The steering column of a walk-along truck turns in two 6005 ball bearings, and their inner rings must be kept apart. Please design the piece between them.

- The shaft is 25 mm in diameter and runs straight through.
- The lower bearing's upper face is the datum. The upper bearing's lower face is 71 mm above it.
- The inner rings are about 32 mm across at their faces. Outside them are shields that must not be touched.
- The housing round the shaft has a 41 mm bore and stands still, while your part turns with the shaft.

A person leaning on the tiller can put 900 N down the shaft. The space is closed, dry and not greased. One goes into each truck, 150 a year.

A plain sleeve 71 mm long does it: it fills the gap between the inner rings, so a shoulder above and a retainer below can hold shaft, bearings and sleeve as one stack.

The outside diameter is 31 mm, just inside the inner ring's 32 mm face. That gives the widest seat that can't rub on a shield, and leaves 5 mm to the housing. The bore is 25.2 mm, so the sleeve slides over the shaft and only the bearings locate it.

Strength is no issue. Within the chamfers the end faces have about 170 mm², so even the whole 900 N would give only some 5 MPa. What counts is that the two ends are square and parallel, as a tilted face would push the rings askew. The part is therefore turned from S355 tube, with both ends faced.

All edges have 0.5 mm chamfers, which clear the bearings' corners and guide the shaft in. A blackened finish is enough in this dry space.

The model, in CadQuery:

```python
"""Column spacer."""

import cadquery as cq

LEAD_IN = 0.5
B6005 = (25, 47, 12)
WALL_TOP = 745
COLUMN_TOP = 840


def make_ring(bore, outside, width):
    """A plain ring, with its lower face on z = 0."""
    return cq.Workplane("XY").circle(outside / 2).circle(bore / 2).extrude(width)


def sleeve(bore, outside, length):
    return make_ring(bore, outside, length).edges("%CIRCLE").chamfer(LEAD_IN)


LOW_BEARING_Z, HIGH_BEARING_Z = WALL_TOP, COLUMN_TOP - B6005[2]


def make_column_spacer():
    return sleeve(B6005[0] + 0.2, 31, HIGH_BEARING_Z - LOW_BEARING_Z - B6005[2])


result = make_column_spacer()
```
